The forearm of a tabletop robot needs a backbone inside its plastic shell. Datum: the elbow's axis and the top of the driving drum, x along the forearm.

The drum's top is a 30.58 mm spigot, 1.7 mm high, with M2.5 threads at radius 13 (10, 130, 250 degrees) and a 3 mm dowel at 190 degrees. A 15 mm circlip and a shaft end rise 1.3 mm in its middle, where a 3 mm hose and a 2.1 mm lead come out. The upper arm's barrel, 42 mm across, ends at height -1.7.

The bar runs beside the barrel at y -26. Near its roof, at height 4.3, the shell is 36.8 mm wide inside round the elbow, 18.2 mm at x 22 and 17.1 mm at x 168, with 1 mm corner rounds. The roof is open over the drum's threads and in the middle, up to a cap at height 5.8. The cover's screw bosses end at -14.7, at x 50, 105 and 160; above them the shell's own bosses, 6.2 mm across, come down to -12.2 and take the screws. The lift begins at x 212.

A hand may press 15 N on the tip, at x 254. Volume: 10,000 a year.

15 N at 254 mm bends the elbow end with 3.8 N m, too much for a moulded shell to hold without creep. I die-cast the backbone in A380.

It has two levels. A lug, 5.3 mm thick, lies over the barrel with 0.5 mm to spare. Beside the barrel it drops into a trough 18.8 mm high, with 1.7 mm walls and a 2.5 mm floor, which carries hose and lead to x 168.

The seat is machined after casting: a 30.6 mm recess, 1.2 mm deep, finds the spigot, a dowel hole sets the angle, and three screws clamp metal to metal.

A hole of about 19 mm clears the circlip. From there a 7 mm groove leads the hose and lead across the lug. It leaves 2.3 mm of metal beside the drum, so the lug is the part to test; I estimate less than 100 MPa there, against a yield of 160.

The top edge has a 0.6 mm chamfer, for the shell's corner round.

The part in CadQuery (millimetres):

```python
"""Forearm frame. A milled recess and a dowel find the drum, and the lug screws clamp metal to metal.
Heights count from the table here: the drum's top, the brief's datum, is at z 118.7."""

import math
import cadquery as cq

DRAFT = 1
SHUT_OFF = 3
ARM_Z0 = 89
LUG_Z = 117.5
LUG_D = 41
LUG_BLEND = 12
ROOT, TIP, ROOT_W, WRIST_W = (22, -26), (254, -26), 23.4, 21.6
DRUM_SCREW_R = 13
DRUM_SCREW_ANGLES = (10, 130, 250)
SLEEVE_NECK_D = 30.6
DRUM_PILOT_H = 1.2
DOWEL_D = 3
DOWEL_ANGLE = 190
DRUM_TOP = LUG_Z + DRUM_PILOT_H
BEAM_TOP, BEAM_Z, BEAM_END_X, BEAM_INSET, BEAM_WALL, BEAM_FLOOR, BEAM_DRAFT, BEAM_GATE_X = 122.8, 104, 168, 2.7, 1.7, 2.5, 1.5, -17.7
CENTRE_HOLE_D, GROOVE_W, GROOVE_Z, LUG_SEAT_Z, LUG_SEAT_D = 19, 7, 119.8, 122.3, 5.6
FORE_SCREWS_X = (50, 105, 160)
BEAM_CHAMFER = 0.6
ST29 = (2.3, 6, 3.2, 6)


def polar(r, angle, about=(0, 0)):
    return (about[0] + r * math.cos(math.radians(angle)), about[1] + r * math.sin(math.radians(angle)))


def heading(a, b):
    return math.degrees(math.atan2(b[1] - a[1], b[0] - a[0]))


def at_x(a, b, x):
    """The point at x on the line through a and b."""
    return (x, a[1] + (b[1] - a[1]) * (x - a[0]) / (b[0] - a[0]))


def level(z):
    return cq.Workplane("XY", origin=(0, 0, z))


def grown(size, length, draft):
    """What a size across two drafted faces has become over a length."""
    return size + 2 * abs(length) * math.tan(math.radians(draft))


DRUM_SCREWS = [polar(DRUM_SCREW_R, a) for a in DRUM_SCREW_ANGLES]
DOWEL = polar(DRUM_SCREW_R, DOWEL_ANGLE)
FORE_SCREWS = [(x, TIP[1]) for x in FORE_SCREWS_X]


def hull(a, ra, b, rb):
    """The four corners between two circles, on their common tangents."""
    turn = math.degrees(math.acos((ra - rb) / math.dist(a, b)))
    way = heading(a, b)
    return [polar(ra, way - turn, a), polar(rb, way - turn, b), polar(rb, way + turn, b), polar(ra, way + turn, a)]


def beam_outline(z, inset, end_x, lug=False):
    root_r = ROOT_W / 2 - inset
    bar = hull(ROOT, root_r, TIP, WRIST_W / 2 - inset)
    outline = (
        level(z)
        .moveTo(*bar[0])
        .lineTo(*at_x(bar[0], bar[1], end_x))
        .lineTo(*at_x(bar[3], bar[2], end_x))
    )
    if not lug:
        return outline.lineTo(*bar[3]).threePointArc((ROOT[0] - root_r, ROOT[1]), bar[0]).close()

    ring_r = LUG_D / 2 + grown(0, LUG_Z - ARM_Z0, DRAFT) / 2 - inset
    ring_end, root_end = hull((0, 0), ring_r, ROOT, root_r)[:2]
    lean = heading((0, 0), ring_end)
    gate = math.degrees(math.acos(BEAM_GATE_X / ring_r))

    # the blend touches the ring and the bar's upper side
    blend = LUG_BLEND + inset
    turn = heading(ROOT, bar[3])
    rise = ROOT[0] * math.cos(math.radians(turn)) + ROOT[1] * math.sin(math.radians(turn)) + root_r + blend
    way = turn - math.degrees(math.acos(rise / (ring_r + blend)))
    centre = polar(ring_r + blend, way)

    return (
        outline
        .lineTo(*polar(-blend, turn, centre))
        .threePointArc(polar(-blend, (turn + way) / 2, centre), polar(ring_r, way))
        .threePointArc(polar(ring_r, (way + gate) / 2), polar(ring_r, gate))
        .lineTo(*polar(ring_r, -gate))
        .threePointArc(polar(ring_r, (lean - gate) / 2), ring_end)
        .lineTo(*root_end)
        .threePointArc(polar(root_r, (lean - turn) / 2, ROOT), bar[0])
        .close()
    )


BEAM_RIM_Z = BEAM_TOP - BEAM_CHAMFER


def beam_end():
    """The trough's open end leans."""
    low, high = BEAM_END_X - grown(0, BEAM_RIM_Z - BEAM_Z, SHUT_OFF) / 2, BEAM_END_X + 10
    return (
        level(BEAM_Z)
        .center((low + high) / 2, TIP[1])
        .rect(high - low, 2 * ROOT_W)
        .extrude(BEAM_RIM_Z - BEAM_Z, taper=SHUT_OFF)
    )


def beam_casting():
    """The forearm's backbone as it leaves the die: a lug over the drum, and a trough that carries hose and lead."""
    floor, step = BEAM_Z + BEAM_FLOOR, grown(0, BEAM_TOP - LUG_Z, BEAM_DRAFT) / 2

    # its top edge is chamfered, to clear the round in the shell
    rim = beam_outline(BEAM_RIM_Z, BEAM_INSET, BEAM_END_X, True).extrude(BEAM_CHAMFER, taper=45)
    lug = beam_outline(BEAM_RIM_Z, BEAM_INSET, BEAM_END_X, True).extrude(LUG_Z - BEAM_RIM_Z, taper=BEAM_DRAFT)
    trough = beam_outline(LUG_Z, BEAM_INSET + step + 0.05, BEAM_END_X - step - 0.05).extrude(BEAM_Z - LUG_Z, taper=BEAM_DRAFT)
    hollow = beam_outline(BEAM_TOP, BEAM_INSET + BEAM_WALL, BEAM_END_X + 5).extrude(floor - BEAM_TOP, taper=BEAM_DRAFT)

    groove = (
        cq.Workplane("XY", origin=(ROOT[0] / 2, ROOT[1] / 2, BEAM_TOP))
        .transformed(rotate=(0, 0, heading((0, 0), ROOT)))
        .rect(math.dist((0, 0), ROOT), grown(GROOVE_W, BEAM_TOP - GROOVE_Z, 5))
        .extrude(GROOVE_Z - BEAM_TOP, taper=5)
    )
    centre_hole = level(BEAM_TOP).circle((CENTRE_HOLE_D + 0.4) / 2).extrude(LUG_Z - BEAM_TOP, taper=3)
    seats = level(BEAM_TOP).pushPoints(DRUM_SCREWS).circle(LUG_SEAT_D / 2).extrude(LUG_SEAT_Z - BEAM_TOP, taper=10)
    fore_holes = level(floor).pushPoints(FORE_SCREWS).circle((ST29[2] + 0.3) / 2).extrude(BEAM_Z - floor, taper=3)

    return (
        rim.union(lug)
        .union(trough)
        .cut(hollow)
        .cut(beam_end())
        .cut(groove)
        .cut(centre_hole)
        .cut(seats)
        .cut(fore_holes)
    )


recess = (
    cq.Workplane("XZ")
    .polyline([
        (0, LUG_Z),
        ((SLEEVE_NECK_D + 0.6) / 2, LUG_Z),
        (SLEEVE_NECK_D / 2, LUG_Z + 0.3),
        (SLEEVE_NECK_D / 2, DRUM_TOP),
        (0, DRUM_TOP),
    ])
    .close()
    .revolve(360, (0, 0), (0, 1))
)
screw_holes = level(DRUM_TOP).pushPoints(DRUM_SCREWS).circle(2.7 / 2).extrude(BEAM_TOP - DRUM_TOP)
dowel_hole = level(DRUM_TOP).pushPoints([DOWEL]).circle((DOWEL_D + 0.05) / 2).extrude(BEAM_TOP - DRUM_TOP)

result = beam_casting().cut(recess).cut(screw_holes).cut(dowel_hole)
```
